Each hull of our small survey boat has a long deck opening for lifting out the battery. Please design the panel that closes it, flush with the deck; we need 40 a year.

Take the middle of the hatch, on the deck's surface, as datum. The deck is yellow ASA, crowned across the hull to a radius of 700 mm. Its recess is 124 wide and 644 long just above its rounded foot, with 19 mm corners. A ledge lies 9 mm below the surface and carries a hollow seal that works at 5 mm high and pushes up with 117 N in all.

Two latches with 45 mm barrels and 56 mm flanges sit on the centreline, 281 mm fore and aft of the datum. A separate channel, bonded underneath, stiffens the panel between them. Expect sun, salt spray and rough handling.

The ledge is 9 mm down and the seal takes 5, so a flush panel is 4 mm thick. I use ASA like the deck: it stands up to sun, matches in colour, and grows with the deck in the heat, so the gap round it stays even.

The panel is 122 by 642 mm with 18 mm corners, which leaves at least 1 mm all round. Two 45.5 mm holes take the latch barrels with 0.25 mm to spare on each side, and the 56 mm flanges cover their edges. Outside each hole 17 mm of panel remains toward the end.

It is laser cut flat, then warmed and laid to the 700 mm crown. Across its width the rise is only 61² / 1,400 = 2.7 mm, so a simple curved former does, and 40 panels a year need no mould. The bonded channel does the stiffening, so the panel needs no ribs.

The model, in FreeCAD:

```python
"""Hatch cover. The datum, the middle of the hatch on the deck's surface, lies at (0, 653, 233); x runs across the hull, y aft and z up."""

import FreeCAD as App
import Part
from FreeCAD import Vector

DECK_Z = 233
CROWN_R = 700
HATCH_Y = 653
HATCH_L = 642
HATCH_W = 122
HATCH_R = 18
LATCH_PITCH = 562
COVER_T = 4
LATCH_BARREL = 45

HATCH_LATCHES = [Vector(0, HATCH_Y + way * LATCH_PITCH / 2, 0) for way in (-1, 1)]


def crowned(drop, thick):
    """A layer that follows the deck's crown over the hatch."""
    start = Vector(0, HATCH_Y - HATCH_L, DECK_Z - CROWN_R)
    outer = Part.makeCylinder(CROWN_R - drop, 2 * HATCH_L, start, Vector(0, 1, 0))
    inner = Part.makeCylinder(CROWN_R - drop - thick, 2 * HATCH_L, start, Vector(0, 1, 0))
    return outer.cut(inner)


def cover_block(height):
    block = Part.makeBox(HATCH_W, HATCH_L, height, Vector(-HATCH_W / 2, HATCH_Y - HATCH_L / 2, 0))
    corners = [e for e in block.Edges if e.BoundBox.ZLength > height / 2]
    block = block.makeFillet(HATCH_R, corners)
    holes = [Part.makeCylinder(LATCH_BARREL / 2 + 0.25, height, place) for place in HATCH_LATCHES]
    return block.cut(holes[0]).cut(holes[1])


cover = cover_block(DECK_Z + 1).common(crowned(0, COVER_T))

result = cover
Part.show(result)
```
